Twelve small peristaltic pumps sit side by side at 27.5 mm pitch on an instrument's face; this is the housing of one, and 720 are built a year. From the shaft's axis at the face (x across, y up, z outward), M2.5 threads in the face lie at (±10, 10.3), and the face ends at y = -22. A 22 mm geared motor stands behind the housing, in a 23 mm hole in the face, with a 10 mm pilot and M2 threads at x = ±8; it sheds up to 2.3 W. Its 20 mm rotor spans z = 4.5 to 10.5, has a set screw at z = 7.5, and carries rollers on pins that reach z = 18.2; the rollers sweep a 9.2 mm radius. They squeeze a 2.6 mm hose, centred at z = 13, to 1.3 mm. The hose enters and leaves downward; a stop on each leg, 4.8 mm across, sits under the housing and keeps the rollers from drawing the hose through. A hinged cover closes the front at z = 19, turning on a 2 mm pin at y = 14.5, z = 16.5. It has an 8 mm wide knuckle and a ledge below y = -12.5 that reaches back to z = 14.3, where two 4 x 3 mm magnets at (4.7, -15.7), one in the ledge and one in the housing, hold it.

The squeeze depends on the track's radius: 9.2 + 1.3 = 10.5 mm. A plastic track would creep under the rollers, so I mill the body from 6061, which also leads the motor's heat into the face. Black anodising finishes it.

The body is 27 mm wide, leaving 0.5 mm to its neighbour and 3 mm of wall beside the 21 mm track. A 1 mm cone at the track's mouth leads the hose in. Two slots, 2.5 mm wide at x = ±9.2, grip the 2.6 mm hose lightly as it leaves.

The floor is 4 mm thick and takes the motor's two M2 screws, countersunk under the rotor. The face screws are sunk 2.6 mm so the cover shuts over them. A 3.4 mm hole from below reaches the rotor's set screw.

For the cover there are a notch for the knuckle, a 3 mm radius on the edge it swings round, and a step at z = 14.3 with the magnet's pocket.

The part in build123d (millimetres):

```python
"""Pump body. Of aluminium: it leads the motor's heat into the control face, and its track doesn't creep."""

from build123d import *

SIDES = (-1, 1)  # left, right
CLEAR = {2: 2.4, 2.5: 2.7, 3: 3.4, 4: 4.5, 5: 5.5}  # clearance holes, by thread size
SINK_RATIO = 2.3  # countersinks for ISO 10642, in thread diameters
EDGE = 0.5  # play above the cover's ledge
MOTOR_PILOT = 10
GLUE_GAP = 0.1
KEY_HOLE = 3.4
PUMP_W, PUMP_TOP, PUMP_LOW, PUMP_L, PUMP_R = 27, 17, -19, 19, 1.5
PUMP_SCREW_X, PUMP_SCREW_Y, PUMP_SCREW_SEAT, PUMP_SCREW_SINK = 10, 10.3, 16.4, 4.8  # under the cover
HINGE_INSET = 2.5
HINGE_R = 3
HINGE_PIN = 2
KNUCKLE_W = 8
KNUCKLE_PLAY = 0.2
KNUCKLE_ROOM = 8
KNUCKLE_CORNER = 1.5
HINGE_Y, HINGE_Z, KNUCKLE_Y = PUMP_TOP - HINGE_INSET, PUMP_L - HINGE_INSET, PUMP_TOP - 2 * HINGE_INSET
CATCH_AT = (4.7, -15.7)
CATCH_MAGNET = (4, 3)
TRACK_D = 21
TRACK_LEAD = 1
PUMP_FLOOR = 4
HOSE_D = 2.6
HOSE_Z = 13
HOSE_SLOT = 2.5
HOSE_R = (TRACK_D - HOSE_D) / 2
LEDGE_Y, LEDGE_H = -12.5, PUMP_L - HOSE_Z - HOSE_D / 2  # the cover's ledge shuts the hose in its slots
STEPPER_PCD = 16
ROTOR_T = 6
ROTOR_Z = 4.5


def seat(at, out, x=None):
    """A place whose z axis points along out."""
    return Location(Plane(origin=at, x_dir=x, z_dir=out))


def each(places, spots):
    """Every spot at every place."""
    return [place * spot for place in places for spot in spots]


STEPPER_SCREW_SPOTS = [Pos(s * STEPPER_PCD / 2, 0) for s in SIDES]
PUMP_SCREW_SPOTS = [Pos(s * PUMP_SCREW_X, PUMP_SCREW_Y) for s in SIDES]
DOWN = (Align.CENTER, Align.CENTER, Align.MAX)


def outline(corners):
    """A face through corners (x, y) or (x, y, radius)."""
    with BuildSketch() as sketch:
        Polygon(*[c[:2] for c in corners], align=None)
        for x, y, radius in [c for c in corners if len(c) > 2 and c[2]]:
            fillet(sketch.vertices().sort_by_distance((x, y, 0))[0], radius)
    return sketch.sketch


def rectangle(x0, x1, y0, y1, r=0):
    return outline([(x0, y0, r), (x1, y0, r), (x1, y1, r), (x0, y1, r)])


def cut_holes(seats, d, depth, home=Location(), start=0):
    """Holes from start under each seat down to depth further on, in a piece that stands at home."""
    with Locations(*[home.inverse() * s * Pos(0, 0, -start) for s in seats]):
        Cylinder(d / 2, depth, align=DOWN, mode=Mode.SUBTRACT)


def sink_holes(seats, d, depth):
    """Countersunk holes for ISO 10642."""
    with Locations(*seats):
        CounterSinkHole(CLEAR[d] / 2, SINK_RATIO * d / 2, depth, 90)


PUMP_OUTLINE = (-PUMP_W / 2, PUMP_W / 2, PUMP_LOW, PUMP_TOP, PUMP_R)
HINGE_ENDS = [seat((s * PUMP_W / 2, HINGE_Y, HINGE_Z), (s, 0, 0)) for s in SIDES]
PUMP_KEY = seat((0, PUMP_LOW, ROTOR_Z + ROTOR_T / 2), (0, -1, 0))


def knuckle_room():
    """The notch in the body's top in which the cover's knuckle turns."""
    half = KNUCKLE_W / 2 + KNUCKLE_PLAY
    return Plane.XZ.offset(-PUMP_TOP) * rectangle(-half, half, PUMP_L - KNUCKLE_ROOM, PUMP_L + 2 * KNUCKLE_CORNER, KNUCKLE_CORNER)


with BuildPart() as body:
    with BuildSketch():
        add(rectangle(*PUMP_OUTLINE))
        Circle(MOTOR_PILOT / 2, mode=Mode.SUBTRACT)
        with Locations(*PUMP_SCREW_SPOTS):
            Circle(CLEAR[2.5] / 2, mode=Mode.SUBTRACT)
    extrude(amount=PUMP_L)
    with BuildSketch(Plane.YZ):  # the edge that the cover swings round, and the step for its ledge
        add(outline([(PUMP_LOW, 0), (PUMP_TOP, 0), (PUMP_TOP, PUMP_L, HINGE_R), (LEDGE_Y + EDGE, PUMP_L), (LEDGE_Y + EDGE, PUMP_L - LEDGE_H), (PUMP_LOW, PUMP_L - LEDGE_H)]))
    extrude(amount=PUMP_W, both=True, mode=Mode.INTERSECT)
    with Locations((0, 0, PUMP_L)):  # the track
        CounterSinkHole(TRACK_D / 2, TRACK_D / 2 + TRACK_LEAD, PUMP_L - PUMP_FLOOR, 90)
    with BuildSketch(Plane.XY.offset(PUMP_L)):  # slots that grip the hose
        with Locations(*[(s * HOSE_R, PUMP_LOW) for s in SIDES]):
            SlotCenterToCenter(-2 * PUMP_LOW, HOSE_SLOT, rotation=90)
    extrude(amount=HOSE_Z - HOSE_D / 2 - PUMP_L, mode=Mode.SUBTRACT)
    extrude(knuckle_room(), amount=PUMP_TOP - KNUCKLE_Y + KNUCKLE_PLAY, mode=Mode.SUBTRACT)
    sink_holes(each([Pos(0, 0, PUMP_FLOOR)], STEPPER_SCREW_SPOTS), 2, PUMP_FLOOR)
    cut_holes([PUMP_KEY], KEY_HOLE, -PUMP_LOW)
    cut_holes(each([Pos(0, 0, PUMP_L)], PUMP_SCREW_SPOTS), PUMP_SCREW_SINK, PUMP_L - PUMP_SCREW_SEAT)
    cut_holes([Pos(*CATCH_AT, PUMP_L - LEDGE_H)], CATCH_MAGNET[0] + GLUE_GAP, CATCH_MAGNET[1])
    cut_holes(HINGE_ENDS[:1], HINGE_PIN, PUMP_W)

result = body.part
```
